- 3,000 a year, two per valve: one above and one below the disc of a butterfly vacuum valve.
- It carries a 10.92 mm steel stem that turns 90° by hand, and it backs the rubber stem seal.
- Positions from the pipe axis, along the stem: the rubber socket, 13.6 mm across, has its floor at 15 mm and must grip the bush. The steel channel is 14 mm across, and from 31 mm outward its radius shrinks by 1 mm in 3 mm.
- Above, the channel ends at 34.5 mm. Below, a plug starts at 33.5 mm, and its 11 mm shank stands in the bush.
- The lower stem ends at 23 mm, with a 0.8 mm chamfer.
- Load: 226 N sideways at 10 bar.
- -30 to 150 °C, outside the vacuum; no adhesive.

PTFE runs dry against steel and stands the whole temperature range. The bush is turned, bored and parted from rod in one chucking.

The lower stem sets the bearing pressure, since only 6.9 mm of it bears between the chamfers: 226 N / (10.92 × 6.9 mm) = 3.0 MPa, modest for slow hand turning. The bore is 11.1 mm. It shrinks about 0.07 mm at -30 °C, so the stem's 0.18 mm of play doesn't close.

Outside it is 13.9 mm: 0.1 mm free in the channel, 0.3 mm tight in the rubber. The length of 18.5 mm runs from the socket's floor to the plug. The last 2.5 mm taper with the channel, so the steel traps the bush without glue. Small chamfers at the inner end lead it into the rubber and over the stem. One shape serves both places.

CAD program (FreeCAD, mm):

```python
"""Stem bush. Its inner end is at z = 0, 15 mm from the pipe axis, and z runs outward to the nose."""

import FreeCAD as App
import Part
from FreeCAD import Vector

FINE_EDGE = 0.3
CHANNEL_D, TAPER_Z, TAPER = 14, 31, 1 / 3  # the stem channel narrows at both ends and traps bushes and plug
STEM_D = 11
BUSH_D = CHANNEL_D - 0.1
BUSH_BORE = STEM_D + 0.1
BUSH_Z = 15
BUSH_NOSE = 2.5
PLUG_Z, PLUG_D = TAPER_Z + BUSH_NOSE, BUSH_D - 2 * BUSH_NOSE * TAPER
BUSH_L = PLUG_Z - BUSH_Z

bush = Part.makeCylinder(BUSH_D / 2, BUSH_L - BUSH_NOSE)
bush = bush.makeChamfer(FINE_EDGE, [e for e in bush.Edges if e.CenterOfMass.z < FINE_EDGE])
nose = Part.makeCone(BUSH_D / 2, PLUG_D / 2, BUSH_NOSE, Vector(0, 0, BUSH_L - BUSH_NOSE))
bush = bush.fuse(nose).removeSplitter()
bush = bush.cut(Part.makeCylinder(BUSH_BORE / 2, BUSH_L + 2, Vector(0, 0, -1)))
bush = bush.cut(Part.makeCone(BUSH_BORE / 2 + FINE_EDGE, BUSH_BORE / 2, FINE_EDGE))

result = bush
Part.show(result)
```
